- Keeps dust from passing under a small steel cover on the cast base of a robot.
- Measured from the opening's centre: the opening is 90 x 44 mm with 12 mm corners, the cover 130 x 84 mm with 8 mm corners.
- Four M6 screws pass through, on 110 x 64 mm.
- The wall is a raw casting under paint, uneven by some tenths of a millimetre. The cover is 3 mm sheet and must not be bowed by a hard seal.
- No pressure and no standing water.
- The cover comes off for service, and the seal must come away with no scraping.
- Two to each robot, 400 a year.

Rough on one side and thin on the other: neither face can press a hard gasket evenly. Closed-cell foam can follow both, and its closed cells stop dust.

I take it 5 mm thick and let the screws squeeze it to 3.3. That 1.7 mm of squeeze is several times the wall's unevenness, so the seal still touches at the low spots. Nothing stops the screws at 3.3, and at full torque they would crush the foam and bow the cover. So they are turned down by the gap under the cover, and thread lock keeps them there.

The frame follows the cover outside and the opening inside, which gives a border of 20 mm. The 6.6 mm holes sit in its corners, 10 mm in from both outer edges, which leaves nearly 7 mm of foam outside each screw and nearly 16 mm towards the opening. It is die-cut in one stroke. The screws hold it in place, so it needs no glue and lifts off clean.

The model, in build123d:

```python
"""Hatch gasket."""

from collections import namedtuple
from build123d import *

CLEARANCE = {3: 3.4, 4: 4.5, 5: 5.5, 6: 6.6, 8: 9, 10: 11, 12: 13.5, 16: 17.5, 20: 24}
HATCH = (130, 84)
FOAM_GASKET = (5, 3.3)


def grid(width, height, about=(0, 0)):
    return sorted({(about[0] + sx * width / 2, about[1] + sy * height / 2) for sx in (-1, 1) for sy in (-1, 1)})


def opening(width, height):
    """The opening in the base's wall under a cover of this size."""
    return width - 40, height - 40, 12


HATCH_SCREWS = grid(HATCH[0] - 20, HATCH[1] - 20)
Gasket = namedtuple("Gasket", "thick outside window screws screw")
HATCH_GASKET = Gasket(FOAM_GASKET[0], (*HATCH, 8), opening(*HATCH), HATCH_SCREWS, 6)
gasket = HATCH_GASKET

with BuildPart() as frame:
    with BuildSketch():
        RectangleRounded(*gasket.outside)
        RectangleRounded(*gasket.window, mode=Mode.SUBTRACT)
        with Locations(gasket.screws):
            Circle(CLEARANCE[gasket.screw] / 2, mode=Mode.SUBTRACT)
    extrude(amount=gasket.thick)

result = frame.part
```
